A tilting rotary table hangs its cradle between this drive housing and a far support. Depths run from the housing's outer end, heights and sides from the tilt axis, with the motor on the left.
- Base: 181 mm below. M10 screws at 115 and 35 left and 62 right, depths 22 and 132. Dowels of 10 mm at 90 left, depth 22, and 88 right, depth 132.
- Main bearing: 130 mm outside, depth 120 to 136, carrying 5.7 kN.
- Ball wheel: middle at depth 86, radius 69.5.
- Worm: crosswise, 84 below, in 52 mm bearings. Its geared motor mounts 135 left, 61.25 higher.
- Clamp: 162 mm piston with O-ring, 5 bar air at depth 21.5, 189.5 mm end plate. It holds 700 Nm.
- Stop dogs: 16 mm spigots on the inner end, at 66.3 left, 69.5 below and 56.9 right, 77.3 above.
- The cradle swings from depth 174.
- Sheet-metal cover: on the left side, M6 screws at depth 8, 107 above and 174 below, and at depth 138, 72 above and 153 below.
- Eye bolt: M10, on top at 72 right, depth 130.
- 1.2 litres of oil inside, coolant outside.
- 300 a year.

One piece has to line up a bearing, a worm drive and an air clamp, hold oil and pass 700 Nm to the base. I sand cast it in GJL-300, because cores make the oil spaces and a welded box would need oil-tight seams. It is stress relieved before the seats are milled.

The bores step down from both ends to a 118 mm opening, which leaves a shoulder behind the bearing's outer ring. Air enters a 164 mm length ahead of the 162 mm piston bore, so the piston's O-ring passes the port unsqueezed. The main oil space lies under the worm, above an 11 mm floor.

If 700 Nm tips the housing about its left edge, each far screw takes 700 × 0.197 / (2 × (0.02² + 0.1² + 0.197²)) = 1.4 kN, which is light for M10. The second dowel hole is a slot of 10.02 × 11 mm that points at the first, so it fixes the angle and forgives small errors in spacing.

The model, in CadQuery:

```python
"""Housing. The origin lies at the outer end, 200 below the tilt axis; x runs to the right, y inward and z up."""

from math import asin, atan2, cos, degrees, radians, sin, tan
import cadquery as cq

CENTRE, TILT_RANGE, OVERTRAVEL = 200, (-30, 110), 2
TILT_STOPS = (TILT_RANGE[0] - OVERTRAVEL, TILT_RANGE[1] + OVERTRAVEL)
FIT = 0.04
EDGE = 0.5  # chamfer on the open edges
G18, G14 = 9.73, 13.16  # ISO 228 G1/8 and G1/4
PITCH = {5: 0.8, 6: 1, 8: 1.25, 10: 1.5, G18: 0.907, G14: 1.337}
CORE = {5: 4.2, 6: 5, 8: 6.8, 10: 8.5, G18: 8.8, G14: 11.8}
TAP_DEPTH = {5: 10, 6: 14, 8: 19, 10: 21, G18: 9, G14: 13}
BASE_T = 19
LEFT, RIGHT, TOP = -135, 108, 315
FACE_R, SHOULDER_R, SHOULDER_Y, BEVEL_X, BEVEL_Y, BEVEL_Z = 111, 129, 23, -110, 30, 300
POCKET_X, POCKET_Z, POCKET_R, POCKET_DEPTH, POCKET_DRAFT = (-109, 85), (49, 283), 26, 4, 25
LUG_X, LUG_Y, EYE, BLANK, DRAIN_AT = 86, 116, (72, 130), (-124, 143), (86, 30)
LUG_DRAFT = 2
TOP_HOLES = [(-55, 136), (-3, 108)]  # M5
HOUSING_SCREWS = [(x, y) for x in (-115, -35, 62) for y in (22, 132)]
HOUSING_DOWELS = [(-90, 22), (88, 132)]
DOWEL_D = 10
DOWEL_SEAT = 17
PIN_D = 8
PIN_IN = 11
PIN_FLOAT = 1  # the second base dowel stands in a slot, this much longer, that points at the first
HOUSING_ROOMS = [((-86, 36, 30), (96, 120, 78)), ((-42, 68, 60), (42, 102, 150)),
                 ((-120, 38, 226), (-90, 116, 300)), ((-108, 68, 220), (-20, 104, 290))]  # cored oil spaces
BACK = -86
PLATE_SEAT = -76
PORT_Z = -64.5
SPIGOT_END = -61.5
RING_SEAT = -28
CHAMBER_END = 14
BEARING_Z = 34
CAP_SEAT = 52
FRONT = 64
PLATE_D, SPIGOT_D, PISTON_D, CHAMBER_D, SHOULDER_D, BEARING_D, CAP_D = 190, 164, 162, 142, 118, 130, 164  # bores behind the end plate
BACK_BORES = [(PLATE_D, PLATE_SEAT), (SPIGOT_D, SPIGOT_END), (PISTON_D, RING_SEAT), (CHAMBER_D, CHAMBER_END), (SHOULDER_D, BEARING_Z)]
LEAD_INS, LEAD_IN, LEAD_IN_L = [(SPIGOT_D, PLATE_SEAT), (PISTON_D, SPIGOT_END)], 1, 2.5  # the piston's seal passes the air port unsqueezed
CAP_RING_Z = 50.5
FRONT_BORES = [(CAP_D, CAP_SEAT), (BEARING_D + 5.4, CAP_RING_Z), (BEARING_D, BEARING_Z)]
DEPTH = FRONT - BACK
WORM_OFFSET = 84
WORM_BEARING = (20, 52, 15)
FAR_SEAT = -71
CASE_FLOOR = 96
CASE_FACE = -LEFT
SHIM_T = 1  # ground to the gauged bore and worm: the far shim centres the worm, the near one preloads its bearings
WORM_FLOOR = FAR_SEAT - SHIM_T
WORM_RELIEF = 44
MODULE = 1.25
GEAR_TEETH = 70
PINION_TEETH = 28
MOTOR_OFFSET, GEAR_ROOM, PINION_ROOM = MODULE * (GEAR_TEETH + PINION_TEETH) / 2, 95, 44
MOUNT_SCREWS, MOUNT_PINS = [(x, y) for x in (-47, 26, 100) for y in (-49, 49)], [(MOTOR_OFFSET, y) for y in (-47, 47)]
DOG_D = 24
DOG_R = 96
DOG_SPIGOT = (16, 8)
FLANGE_SCREWS = [(8, 307), (8, 26), (138, 272), (138, 47)]


def polar(r, angle):
    return r * cos(radians(angle)), r * sin(radians(angle))


def circle_of(d, count, start=0):
    return [polar(d / 2, start + 360 * i / count) for i in range(count)]


def pos(x=0, y=0, z=0):
    return cq.Location((x, y, z))


def rot(axis, angle):
    return cq.Location((0, 0, 0), axis, angle)


X, Y, Z = (1, 0, 0), (0, 1, 0), (0, 0, 1)
PLATE_SCREWS = [polar(87, a + half) for half in (0, 180) for a in (15, 50, 75, 90, 105, 130, 165)]
CAP_SCREWS = circle_of(146, 8, 22.5)
WORM_CAP_SCREWS = circle_of(64, 4, 45)
PACK_SCREWS = circle_of(152, 16)[2:-1]
TILT = pos(0, -BACK, CENTRE) * rot(X, -90)
WORM = cq.Location(cq.Plane((0, -BACK, CENTRE - WORM_OFFSET), (0, 0, 1), (-1, 0, 0)))
PACK = TILT * rot(Z, 90)
CASE = WORM * pos(z=CASE_FACE)
AIR_PORT = TILT * pos(LEFT, -40, PORT_Z) * rot(Y, -90)
DRAIN = pos(DRAIN_AT[0], 3, DRAIN_AT[1]) * rot(X, 90)
LEVEL = TILT * pos(RIGHT - 3, 30) * rot(Y, 90)
FILLER = pos(LEFT + 1, 86, 241) * rot(Y, -90)  # above the oil
AIR_DRILL, OIL_DRILL, SPOT_D = 68, 44, 18
DOG_GAP = 2 * degrees(asin(DOG_D / 2 / DOG_R))
DOGS = [TILT * pos(*polar(DOG_R, 180 + a), FRONT) for a in (TILT_STOPS[0] - DOG_GAP, TILT_STOPS[1] + DOG_GAP)]


def at(points, z=0, frame=cq.Location()):
    return [frame * pos(x, y, z) for x, y in points]


def under(points, z):
    return [place * rot(X, 180) for place in at(points, z)]


def cut_at(body, places, tool):
    return body.cut(cq.Workplane("XY").newObject([tool.moved(place) for place in places]))


def drill(body, places, d, depth):
    return cut_at(body, places, cq.Solid.makeCylinder(d / 2, depth, cq.Vector(0, 0, -depth)))


def twist_drill(body, places, d, depth):
    body = drill(body, places, d, depth)
    return cut_at(body, places, cq.Solid.makeCone(0, d / 2, 0.3 * d, cq.Vector(0, 0, -depth - 0.3 * d)))


def core_depth(d, depth):
    return depth + 3 * PITCH[d]


def tap(body, places, d):
    body = drill(body, places, d, TAP_DEPTH[d])
    return drill(body, places, CORE[d], core_depth(d, TAP_DEPTH[d]))


def dowel_slot(pair, d):
    (x0, y0), (x1, y1) = pair
    return (
        cq.Workplane("XY", origin=(x1, y1, BASE_T))
        .slot2D(d + PIN_FLOAT, d + FIT / 2, degrees(atan2(y1 - y0, x1 - x0)))
        .extrude(DOWEL_SEAT)
    )


def drive_seats(body):
    """Bores, gear case, air passage and tapped holes of one drive."""
    for d, z in BACK_BORES:
        body = drill(body, [TILT * pos(z=z)], d, z - BACK)
    for d, z in FRONT_BORES:
        body = drill(body, [TILT * pos(z=FRONT)], d, FRONT - z)
    for d, z in LEAD_INS:
        body = cut_at(body, [TILT * pos(z=z)], cq.Solid.makeCone(d / 2 + LEAD_IN, d / 2, LEAD_IN_L))
    body = tap(body, [PACK * place for place in under(PACK_SCREWS, RING_SEAT)], 5)
    body = drill(body, at(MOUNT_PINS, 0, CASE), PIN_D, PIN_IN + 1)
    body = drill(body, [CASE], WORM_BEARING[1], CASE_FACE - WORM_FLOOR)
    body = drill(body, [CASE], WORM_RELIEF, CASE_FACE - WORM_FLOOR + 3)
    body = drill(body, [CASE], GEAR_ROOM, CASE_FACE - CASE_FLOOR)
    body = drill(body, [CASE * pos(MOTOR_OFFSET, 0)], PINION_ROOM, CASE_FACE - CASE_FLOOR)
    body = tap(body, [TILT * place for place in under(PLATE_SCREWS, PLATE_SEAT)] + at(WORM_CAP_SCREWS, CASE_FLOOR, WORM), 5)
    body = tap(body, at(CAP_SCREWS, CAP_SEAT, TILT) + at(MOUNT_SCREWS, 0, CASE), 6)
    body = tap(body, [AIR_PORT], G18)
    body = drill(body, [AIR_PORT], 5, AIR_DRILL)
    ports = [DRAIN, LEVEL, FILLER]
    body = drill(body, [port * pos(z=5) for port in ports + [AIR_PORT]], SPOT_D, 5)
    body = tap(body, ports, G14)
    return twist_drill(body, ports, CORE[G14], OIL_DRILL)


def dog_seats(body, places):
    body = drill(body, places, *DOG_SPIGOT)
    return tap(body, [place * pos(z=-DOG_SPIGOT[1]) for place in places], 10)


def housing_relief(body):
    """What the casting leaves off its block: the round shoulder, the bevel and the end pocket."""
    over, slope = 10, (SHOULDER_R - FACE_R) / SHOULDER_Y
    shoulder = (
        cq.Workplane("XY", origin=(0, 0, CENTRE))
        .polyline([(FACE_R - slope * over, -over), (CENTRE, -over), (CENTRE, DEPTH + over), (SHOULDER_R + 3, DEPTH + over), (SHOULDER_R, SHOULDER_Y)])
        .close()
        .revolve(90, (0, 0, 0), (0, -1, 0))
    )
    lug_end = LUG_X + (DEPTH + over - LUG_Y) * tan(radians(LUG_DRAFT))
    lug = (
        cq.Workplane("XY", origin=(0, 0, CENTRE))
        .polyline([(-over, LUG_Y), (LUG_X, LUG_Y), (lug_end, DEPTH + over), (-over, DEPTH + over)])
        .close()
        .extrude(CENTRE + over)
    )
    bevel = (
        cq.Workplane("YZ", origin=(BEVEL_X, 0, 0))
        .polyline([(-BEVEL_Y, 2 * BEVEL_Z - TOP), (2 * BEVEL_Y, 2 * TOP - BEVEL_Z), (-BEVEL_Y, 2 * TOP - BEVEL_Z)])
        .close()
        .extrude(RIGHT - BEVEL_X)
    )
    (x0, x1), (z0, z1) = POCKET_X, POCKET_Z
    corners = [(x0, z0), (x1, z0), (x1, CENTRE), (0, z1), (x0, z1)]
    outline = cq.Face.makeFromWires(cq.Wire.makePolygon([cq.Vector(x, 0, z) for x, z in corners], close=True))
    outline = outline.fillet2D(POCKET_R, outline.Vertices())
    pocket = cq.Solid.extrudeLinear(outline, cq.Vector(0, POCKET_DEPTH, 0), POCKET_DRAFT)
    return body.cut(shoulder.cut(lug)).cut(bevel).cut(cq.Workplane(obj=pocket))


def oil_rooms(body, boxes):
    for low, high in boxes:
        size = [b - a for a, b in zip(low, high)]
        body = body.cut(cq.Workplane("XY").box(*size, centered=False).edges().fillet(6).translate(low))
    return body


def open_edge(edge):
    """The outline of the back face, and the outer edges of the bevel's step and of the lug."""
    c = edge.Center()
    back = c.y > DEPTH - 0.01
    step = abs(c.x - BEVEL_X) < 0.01 and c.z > BEVEL_Z + c.y * (TOP - BEVEL_Z) / BEVEL_Y + 1
    lug = edge.geomType() == "LINE" and c.y > LUG_Y - 0.01 and c.z > BEVEL_Z + 1
    return back or step or lug


housing = (
    cq.Workplane("XY", origin=(LEFT, 0, BASE_T))
    .box(RIGHT - LEFT, DEPTH, TOP - BASE_T, centered=False)
    .edges("|X and >Z and <Y")
    .chamfer(2)
    .faces("<Y")
    .edges("not >Z")
    .chamfer(EDGE)
)
housing = oil_rooms(housing_relief(housing), HOUSING_ROOMS)
housing = housing.edges().filter(open_edge).chamfer(EDGE)
for x, z, d in ((0, CENTRE, PLATE_D), (*DRAIN_AT, SPOT_D)):
    housing = cut_at(housing, [pos(x, 0, z) * rot(X, -90)], cq.Solid.makeCone(d / 2 + EDGE, d / 2 - EDGE, 2 * EDGE))
housing = drive_seats(housing)
housing = dog_seats(housing, DOGS)
housing = tap(housing, under(HOUSING_SCREWS, BASE_T) + at([EYE], TOP), 10)
housing = tap(housing, at(TOP_HOLES, TOP), 5)
housing = drill(housing, under(HOUSING_DOWELS[:1], BASE_T), DOWEL_D, DOWEL_SEAT)
housing = housing.cut(dowel_slot(HOUSING_DOWELS, DOWEL_D))
housing = tap(housing, [pos(LEFT, y, z) * rot(Y, -90) for y, z in FLANGE_SCREWS] + at([BLANK], TOP), 6)

result = housing
```
